A current transformer with a plastic housing is fixed to a switchboard panel by four of these parts, 80,000 a year. Heights are from the panel face and distances from the housing face. The housing has a slot 14.5 mm deep, centred 3.9 mm up, at least 14.3 mm wide and 1.8 mm high; small crush ribs inside leave 1.4 mm. The panel screw is an M6 with a 12 mm washer, 19.5 mm out, and it may already be started when the transformer is slid towards it. Tightening it must pull the housing onto the panel. The worst load is 61 N square to the panel at the housing face. The part must go in without tools on the housing and come out again with pliers.

The ribs leave 1.4 mm, so a strip 1.5 mm thick is gripped by 0.1 mm: it holds by itself, yet pliers can draw it out. The tongue is 14 mm wide and 14.5 mm long and fills the slot's depth.

The slot lies above the panel, so the strip steps down 3 mm through two 45 degree bends. Its sole then hangs 0.15 mm clear, and the panel screw springs it down by that much, which presses the housing onto the panel.

Under 61 N the full lever gives 61 × 19.5 = 1190 N mm, or 227 MPa in a 14 × 1.5 mm section. S355 steel bears that. The washer bridges the closed end of the screw slot, where the strip is narrower.

That slot is 6.6 mm wide and open at the end, so the foot slides under a screw already started. It begins 7 mm beyond the last bend and is not distorted. A progressive die makes the part, and zinc plating protects it.

The part in CadQuery (millimetres):

```python
"""Foot. Joggled push-in tab; x runs outward from the case face, z up from the underside of the sole, 0.15 above the panel."""

from math import radians, tan
import cadquery as cq

FOOT_W = 14
FOOT_T = 1.5
FOOT_REACH = 25
FOOT_RISE, FOOT_SHELF, FOOT_ANGLE, FOOT_BEND_R = 3, 2, 45, 2.3
FOOT_SLOT_W, FOOT_SLOT_L = 6.6, 10.5  # for M6 panel screws
TONGUE_L = 14.5
CORNER_R = 0.6  # of stamped outlines

knee = FOOT_SHELF + (FOOT_BEND_R + FOOT_T / 2) * tan(radians(FOOT_ANGLE / 2))
heel = knee + FOOT_RISE / tan(radians(FOOT_ANGLE))
miter = FOOT_T / 2 * tan(radians(FOOT_ANGLE / 2))

# sharp corners of the two bends, below and above the sheet
knee_under, heel_under = (knee - miter, FOOT_RISE), (heel - miter, 0)
knee_top, heel_top = (knee + miter, FOOT_RISE + FOOT_T), (heel + miter, FOOT_T)


def bend_edge(point):
    return cq.selectors.NearestToPointSelector((point[0], 0, point[1]))


foot = (
    cq.Workplane("XZ")
    .polyline(
        [
            (-TONGUE_L, FOOT_RISE),
            knee_under,
            heel_under,
            (FOOT_REACH, 0),
            (FOOT_REACH, FOOT_T),
            heel_top,
            knee_top,
            (-TONGUE_L, FOOT_RISE + FOOT_T),
        ]
    )
    .close()
    .extrude(FOOT_W / 2, both=True)
    .edges("|Y")
    .edges(bend_edge(knee_under) + bend_edge(heel_top))
    .fillet(FOOT_BEND_R)
    .edges("|Y")
    .edges(bend_edge(knee_top) + bend_edge(heel_under))
    .fillet(FOOT_BEND_R + FOOT_T)
)

slot = (
    cq.Workplane("XY")
    .center(FOOT_REACH, 0)
    .slot2D(2 * FOOT_SLOT_L, FOOT_SLOT_W)
    .extrude(FOOT_T)
)
foot = foot.cut(slot).edges("|Z").edges("<X or >X").fillet(CORNER_R)

result = foot
```
